- Holds a saw's 120 V motor and is the second insulation round it; no earth wire. 20,000 a year.
- Datum: the saw body's mounting face, on the motor axis; distances run rearward, angles from X.
- Body: register 88 mm across, 4 mm deep; M5 screws on radius 51 at 76°, 210° and 330°.
- Blade lock: a 2 mm steel plate that slides in notches in the body, its rear face level with the register's floor; the housing keeps it in them.
- Baffle ring: 84 mm across, back to 18 mm.
- Field: 79 mm across, 44 to 97 mm; two 4.2 x 70 screws at radius 34.5, 90° and 270°.
- Brush holders: 18 mm across, on X at 130 mm, facing each other; M4 set screws from the rear at radius 33.2.
- Rear bearing in a rubber sleeve, 25.2 mm across, 150 to 158.5 mm.
- Motor lead, 6.5 mm, enters at 101°, radius 51.
- Cooling air enters at the rear.
- Room: 175 mm long.

It has to insulate, resist fire and hold the field, brushes and bearing in line, so it is one moulding in flame-retardant glass filled nylon, PA6-GF30 V0, with 2.5 mm walls.

The barrel is 161 mm long. It grows from 85 mm at the rear to 90 mm at the mouth, because so deep a core needs draft. A drafted bore can't centre the field, so four ribs with crests at 79 mm do it, and lead it in. Two bosses take its long screws.

At the front a 3.8 mm spigot, 0.18 mm under the register at its tip, centres the housing on the body. Three lugs 10 mm thick take the screws.

Inner walls carry the brush holders in 18.25 mm holes, which side pins form in the mould. The sleeve presses into a 25 mm seat. The end wall has air slots 3.6 mm wide round that seat. A duct along the barrel takes the lead past the baffle.

The model, in FreeCAD:

```python
"""Motor housing. Z runs forward along the motor's axis, and the saw body's mounting face is at Z = -68."""

import FreeCAD as App
import Part
from FreeCAD import Vector
from math import cos, radians, sin, tan

WALL = 2.5
DRAFT = 1.5
LOCK_Z = -64
COLLAR_Z = -68
HOUSING_D = 85
BAFFLE_Z = -86
REGISTER_D = 88
FIELD_Z, FIELD_D, FIELD_SCREW_R, BRUSH_Z, END_BEARING_Z, HOUSING_END = (-112, -165), 79, 34.5, -198, -225, -229
MOTOR_SCREW_ANGLES = (76, 210, 330)
MOTOR_SCREW_R = 51
DUCT_ANGLE, DUCT_R, LUG_T = 101, 51, 10
HOLDER_BORE = 18.25
HOLDER_SCREW_R = 33.2
HOLDER_TAP = (-218, -207.5)
BOX_HALF = 8.7

ORIGIN = Vector(0, 0, 0)
AXIS = Vector(0, 0, 1)


def rect(x0, x1, y0, y1, r=0.5):
    return [(x0, y0, r), (x1, y0, r), (x1, y1, r), (x0, y1, r)]


def outline(corners, z=0, inset=0):
    """Anticlockwise rectangle through corners (x, y, radius), with all sides moved in."""
    n, arcs = len(corners), []
    points = [Vector(x, y, z) for x, y, _ in corners]
    for i, p in enumerate(points):
        a, b = (p - points[i - 1]).normalize(), (points[(i + 1) % n] - p).normalize()
        r = corners[i][2]
        start = (180 + 90 * i) % 360
        arcs.append(Part.makeCircle(r - inset, p + (b - a) * r, AXIS, start, start + 90))
    edges = []
    for arc, after in zip(arcs, arcs[1:] + arcs[:1]):
        line = Part.LineSegment(arc.valueAt(arc.LastParameter), after.valueAt(after.FirstParameter))
        edges += [arc, line.toShape()]
    return Part.Wire(edges)


def pad(corners, root, tip, inset=0, draft=DRAFT):
    """Drafted prism that has the outline's size at its tip."""
    spread = abs(tip - root) * tan(radians(draft))
    return Part.makeLoft([outline(corners, root, inset - spread), outline(corners, tip, inset)], True, True)


def post(at, d, root, tip, draft=DRAFT):
    """Drafted boss or core pin, d across at its tip."""
    length = abs(tip - root)
    direction = Vector(0, 0, 1 if tip > root else -1)
    return Part.makeCone(d / 2 + length * tan(radians(draft)), d / 2, length, Vector(at[0], at[1], root), direction)


def around(shape, *angles):
    """Copies of the shape, turned about Z."""
    return Part.makeCompound([shape.rotated(ORIGIN, AXIS, a) for a in angles])


def turned(*points):
    """Solid of revolution about Z through (radius, z)."""
    profile = [Vector(r, 0, z) for r, z in points]
    return Part.Face(Part.makePolygon(profile + profile[:1])).revolve(ORIGIN, AXIS, 360)


def barrel(d, mouth, end, r, draft):
    """Drafted barrel, d across at its end before the rim there is rounded to r."""
    slope = radians(draft)
    centre = d / 2 + r * tan(slope) - r / cos(slope)

    def on_rim(angle):
        return Vector(centre + r * cos(angle), 0, end + r - r * sin(angle))

    foot, middle, top = Vector(centre, 0, end), on_rim(radians(45 + draft / 2)), on_rim(slope)
    low, high = Vector(0, 0, end), Vector(0, 0, top.z)
    profile = Part.Wire([
        Part.LineSegment(low, foot).toShape(),
        Part.Arc(foot, middle, top).toShape(),
        Part.LineSegment(top, high).toShape(),
        Part.LineSegment(high, low).toShape(),
    ])
    base = Part.Face(profile).revolve(ORIGIN, AXIS, 360)
    side = post((0, 0), 2 * top.x, mouth, top.z, draft)
    # turned so that the seams fall within the inner walls and divide no face
    return base.rotated(ORIGIN, AXIS, 90).fuse(side.rotated(ORIGIN, AXIS, 14.8))


def housing_form(inset):
    """Barrel with a flat band down each side for the brushes, and a duct for the leads."""
    mouth, end = COLLAR_Z + inset, HOUSING_END + inset
    duct = pad(rect(30, DUCT_R + 8, -BOX_HALF, BOX_HALF, 6.5), mouth, BAFFLE_Z - 16 + inset, inset)
    return (
        barrel(HOUSING_D - 2 * inset, mouth, end, 8 - inset, 0.9)
        .fuse(pad(rect(-44, 44, -13, 13, 4), mouth, end + 12, inset, 0.5))
        .fuse(around(duct, DUCT_ANGLE))
    )


floor = HOUSING_END + WALL

# inner walls that carry the brush holders and the field's bosses
towers = (
    around(pad(rect(29, 50, -6.5, 6.5, 3), HOUSING_END, FIELD_Z[1] - 16, draft=0.6), 90, 270)
    .fuse(around(pad(rect(27, 50, -12.5, 12.5, 1), HOUSING_END, BRUSH_Z + 12, draft=0.5), 0, 180))
    .cut(around(pad(rect(29.3, 60, -9.9, 9.9, 1), BRUSH_Z + 12, HOUSING_END, draft=0.5), 0, 180))
    .fuse(around(pad([(28, -4, 0.5), (37.2, -4, 3.9), (37.2, 4, 3.9), (28, 4, 0.5)], HOUSING_END, HOLDER_TAP[1], draft=0.6), 0, 180))
)

# their crests centre the field, and lead it in
r = FIELD_D / 2
ribs = around(pad(rect(37, 50, -0.7, 0.7), HOUSING_END, BAFFLE_Z, draft=0.55), 45, 150, 225, 315).cut(
    turned((0, HOUSING_END), (r - 0.7, HOUSING_END), (r, FIELD_Z[1]), (r, FIELD_Z[0]), (r + 0.8, BAFFLE_Z), (0, BAFFLE_Z))
)

room = (
    housing_form(WALL)
    .cut(towers)
    .cut(post((0, 0), 29.5, HOUSING_END, END_BEARING_Z + 8, 1))
    .cut(around(post((FIELD_SCREW_R, 0), 8, FIELD_Z[1] - 16, FIELD_Z[1], 0.6), 90, 270))
    .cut(ribs)
)

# it centres the housing on the body, and keeps the blade lock in its notches
spigot = (
    post((0, 0), REGISTER_D - 0.18, COLLAR_Z, LOCK_Z - 0.2, 0.55)
    .cut(post((0, 0), 85.1, LOCK_Z, COLLAR_Z, 0.55))
    .cut(pad(rect(-50, 50, -13, 13), LOCK_Z, COLLAR_Z))
    .cut(around(pad(rect(38, 50, -7.5, 7.5), LOCK_Z, COLLAR_Z), DUCT_ANGLE))
)

# air inlets
end_face = Vector(0, 0, HOUSING_END)
slots = Part.makeCompound(
    [Part.makeBox(52, 3.6, WALL, Vector(-52 / 2, 6.5 * i - 3.6 / 2, HOUSING_END)) for i in range(-4, 5)]
)
inlets = slots.common(Part.makeCylinder(29.5, WALL, end_face).cut(Part.makeCylinder(17, WALL, end_face)))

holder_bore = Part.makeCylinder(HOLDER_BORE / 2, 100, Vector(-50, 0, BRUSH_Z), Vector(1, 0, 0))
holder_taps = Part.makeCompound(
    [
        Part.makeCylinder(4 / 2, HOLDER_TAP[1] - HOLDER_TAP[0], Vector(x, 0, HOLDER_TAP[0]))
        for x in (HOLDER_SCREW_R, -HOLDER_SCREW_R)
    ]
)

housing = (
    housing_form(0)
    .fuse(around(pad(rect(42, 56.5, -5.7, 5.7, 5), COLLAR_Z, COLLAR_Z - LUG_T), *MOTOR_SCREW_ANGLES))
    .cut(room)
    .cut(post((0, 0), 25, END_BEARING_Z + 8, floor, 0.5))
    .cut(around(pad(rect(31.3, 39.6, -4.2, 4.2, 2), HOUSING_END - 1, FIELD_Z[1] - 18.5, draft=0.6), 90, 270))
    .cut(around(post((HOLDER_SCREW_R, 0), 4.4, HOUSING_END - 1, HOLDER_TAP[0], 0.6), 0, 180))
    .fuse(spigot)
    .cut(around(post((MOTOR_SCREW_R, 0), 5.4, COLLAR_Z, COLLAR_Z - LUG_T, 0.5), *MOTOR_SCREW_ANGLES))
    .cut(around(post((FIELD_SCREW_R, 0), 3.2, FIELD_Z[1], FIELD_Z[1] - 18.5, 0.55), 90, 270))
    .cut(holder_bore)
    .cut(inlets)
    .cut(holder_taps)
    .removeSplitter()
)

result = housing
Part.show(result)
```
